Users set the turning speed of a laboratory drive with a small dial on a potentiometer. Datum: the panel's surface on the shaft's axis; heights are measured outward. The panel is curved one way, to a radius of 52.8 mm, and falls away on two opposite sides of the shaft.
- Shaft: 6 mm, with 18 knurled teeth from 2.9 to 9.4 mm high; 5.4 mm across their roots. The dial pushes on by hand and must not slip at 15 N mm.
- Potentiometer bush: 7 mm across, up to 2.7 mm high; stands still.
- Its nut: 10 mm across flats, up to 0.5 mm high; stands still.
- A 20 mm hole in the panel round the nut must be hidden.
- Scale: ticks on the panel from 16 to 18.5 mm radius, over 270°. They must stay visible, and the setting must be readable against them.
- Wiped with ethanol.
- Make 3,000 a year.

The dial has to grip a knurled shaft, hide a hole and point at a scale. It is one ABS moulding, which yields enough for the knurl to bite. Ethanol wiping is to be tested with the dial pressed on.

The bore is 5.8 mm, so the 6 mm teeth press 0.1 mm into it on each side, along all 6.5 mm of knurl. That holds the small torque without a set screw. The boss round it has walls of about 1.7 mm and ends 0.2 mm above the fixed bush.

A diameter of 29 mm covers the 20 mm hole and stops 1.5 mm short of the ticks. The rim runs 0.4 mm above the panel where the panel is highest. On the two sides where it falls away, it drops 2.0 mm by the rim, and the gap grows to about 2.4 mm. The rim reaches 4.5 mm past the hole, so the hole shows only from very low at those sides. The dial is hollow, with rim and top about 2 mm thick, so the nut and the bush have room inside. Its height is 11 mm: the top lies directly over the shaft's end. A groove 0.8 mm wide and 0.4 mm deep runs from near the centre to the edge as the pointer.

CAD program (CadQuery, mm):

```python
"""Speed dial. z = 0 is the rim's lower edge, 0.4 mm above the panel's surface on the shaft's axis; z runs outward."""

from math import radians, tan
import cadquery as cq

DIAL_D = 29
DIAL_H = 11
KNURL_BORE = 5.8  # pressed on a knurled 6 mm shaft of 18 teeth


def taper(height, angle):
    return height * tan(radians(angle))


def turned(profile):
    """The (r, z) profile revolved about z."""
    return cq.Workplane("XZ").polyline(profile).close().revolve(360, (0, 0, 0), (0, 1, 0))


d = DIAL_D
height = DIAL_H
boss = 2.5

knob = turned([(d / 2 - 2, 0), (d / 2, 0), (d / 2 - 0.8, height), (0, height), (0, height - 2), (d / 2 - 2.6, height - 2)])
knob = knob.edges(">>Z[-2]").fillet(0.8)
knob = knob.edges(">Z").fillet(1.2)

stem = turned([
    (0, height - 1.5),
    (9.4 / 2, height - 1.5),
    (9.4 / 2 - taper(height - 1.5 - boss, 1), boss),
    (0, boss),
])
bore = cq.Workplane("XY", origin=(0, 0, boss)).circle(KNURL_BORE / 2).extrude(height - 2 - boss)
pointer = (
    cq.Workplane("XY", origin=(-d / 4 - 1, 0, height - 0.4))
    .rect(d / 2, 0.8)
    .extrude(1.4)
)

result = knob.union(stem).cut(bore).cut(pointer)
```
